Please design the middle gear of a toy truck's reduction. It turns freely on a fixed 2 mm steel shaft between two case walls, 6 mm apart. The rear wall ends 1.3 mm below the shaft's axis; above that edge the room runs on to 9.5 mm from the front wall.

Measure from the front wall. A 10-tooth pinion, module 0.5, shifted +0.3, drives it from a shaft 11 mm above; its teeth lie from 3.4 to 7.6 mm. Our gear then drives two wheels of 34 teeth, module 0.5, shifted -0.3, one 11 mm above and one 11 mm below, both between 0.5 and 2 mm. Hubs on those two shafts reach to 3.3 mm. Each step is 3.4 to 1 at 20° pressure angle. Round the shaft there is a clear radius of 9.3 mm.

It runs dry at about 445 rpm, with some 3 mN m at motor stall. Volume is 60,000 a year.

Two steps of 3.4 to 1 on 11 mm centres ask for a 34-tooth wheel and a 10-tooth pinion in one piece, moulded in acetal so that it runs dry on steel. The pinion is shifted +0.3 and the wheel -0.3 to suit their mates, which leaves the centres at the standard 11 mm.

The wheel is 1.4 mm thick and starts 4.1 mm from the front wall, so it passes 0.8 mm behind the neighbours' hubs. The pinion runs forward from it and covers both driven wheels. At stall its teeth carry about 3 / 2.5 = 1.2 N.

The pinion's end and a short 5.4 mm boss locate the gear between the walls with 0.15 mm at each side. The boss reaches 2.7 - 1.3 = 1.4 mm below the rear wall's upper edge, and bears there. The bore is 2.12 mm for free running. The gate sits in a 0.35 mm dimple of the web, so its stub cannot rub on anything.

The part in build123d (millimetres):

```python
"""Red gear. Wheel and pinion; z runs back along the shaft, and the front wall's inner face is at z = 19."""

from math import acos, cos, degrees, pi, radians, sin, tan
from build123d import *

WALL = 1
LEAD_IN = 0.3
SHAFT_D = 2
SHAFT_PLAY = 0.12
SHAFT_BORE = SHAFT_D + SHAFT_PLAY
GATE_R, GATE_DIMPLE = 4.5, 0.35  # gears are gated clear of their thrust faces
PRESSURE = 20
SHIFT = 0.3
TOOTH = (0.85, 1.25, 0.06)  # addendum and dedendum in modules, and mm of backlash off each tooth
TOWER_MODULE, SMALL_TEETH, LARGE_TEETH = 0.5, 10, 34
THRUST = 0.15  # end play at each hub
RED_X0, RED_X1 = 23.1, 24.5
TOWER_X0 = 18
CASE_X1 = 26
CUT = Mode.SUBTRACT


def outline(*corners):
    """A polygon through (a, b), or (a, b, radius) where a corner is rounded."""
    clockwise = sum(a[0] * b[1] - a[1] * b[0] for a, b in zip(corners, corners[1:] + corners[:1])) < 0
    with BuildSketch() as sketch:
        Polygon(*[c[:2] for c in corners[:: -1 if clockwise else 1]], align=None)
        for corner in corners:
            if len(corner) == 3:
                fillet(sketch.vertices().sort_by_distance(corner[:2])[0], corner[2])
    return sketch.sketch


def discs(d, *centres):
    with BuildSketch() as sketch:
        with Locations(*(centres or [(0, 0)])):
            Circle(d / 2)
    return sketch.sketch


def polar(r, angle, centre=(0, 0)):
    return centre[0] + r * cos(radians(angle)), centre[1] + r * sin(radians(angle))


def level(z):
    return Plane.XY.offset(z)


def along(direction, x=0, y=0, z=0):
    return Plane((x, y, z), z_dir=direction)


def prism(plane, sketch, height, mode=Mode.ADD):
    extrude((plane * sketch).faces(), height, dir=plane.z_dir, mode=mode)


def turned(profile, plane=Plane.XY, mode=Mode.ADD, arc=360):
    """A profile of (radius, height) revolved about the plane's normal."""
    revolve((plane.location * (Plane.XZ * outline(*profile))).faces(), Axis(plane.origin, plane.z_dir), arc, mode=mode)


def socket(plane, d, depth):
    """A hole with a lead-in, sunk along the plane's normal."""
    turned([(0, 0), (d / 2 + LEAD_IN / 2, 0), (d / 2, LEAD_IN), (d / 2, depth), (0, depth)], plane, CUT)


def spur(module, teeth, shift, phase=0, tooth=TOOTH):
    """Involute teeth, the first one on +x unless turned by phase teeth."""
    addendum, dedendum, backlash = tooth
    pitch_r = module * teeth / 2
    base_r = pitch_r * cos(radians(PRESSURE))
    root_r, tip_r = pitch_r + module * (shift - dedendum), pitch_r + module * (shift + addendum)
    involute = lambda angle: tan(angle) - angle
    at_base = (module * (pi / 2 + 2 * shift * tan(radians(PRESSURE))) - backlash) / (2 * pitch_r) + involute(radians(PRESSURE))
    half = lambda r: degrees(at_base - involute(acos(min(1, base_r / r))))
    start_r = base_r if base_r > root_r + 0.1 else root_r
    flank = (start_r, (start_r + tip_r) / 2, tip_r)
    step = 360 / teeth
    with BuildSketch() as sketch:
        with BuildLine():
            for middle in [(k + phase) * step for k in range(teeth)]:
                for way in (-1, 1):
                    ThreePointArc(*[polar(r, middle + way * half(r)) for r in flank])
                    if start_r > root_r:
                        Line(*[polar(r, middle + way * half(start_r)) for r in (root_r, start_r)])
                Line(polar(tip_r, middle - half(tip_r)), polar(tip_r, middle + half(tip_r)))
                Line(polar(root_r, middle + half(start_r)), polar(root_r, middle + step - half(start_r)))
        make_face()
    return sketch.sketch


def gate_dimple(z):
    turned([(0, 0), (1.2, 0), (0.9, GATE_DIMPLE), (0, GATE_DIMPLE)], along((0, 0, -1), GATE_R, 0, z), CUT)


HUB_X0 = TOWER_X0 + WALL + THRUST

hub_end = CASE_X1 - WALL - THRUST
with BuildPart() as gear:
    prism(level(RED_X0), spur(TOWER_MODULE, LARGE_TEETH, -SHIFT), RED_X1 - RED_X0)
    prism(level(HUB_X0), spur(TOWER_MODULE, SMALL_TEETH, SHIFT, 0.5), RED_X0 - HUB_X0)
    prism(level(RED_X1), discs(5.4), hub_end - RED_X1)
    socket(level(HUB_X0), SHAFT_BORE, hub_end - HUB_X0)
    gate_dimple(RED_X1)

result = gear.part
```
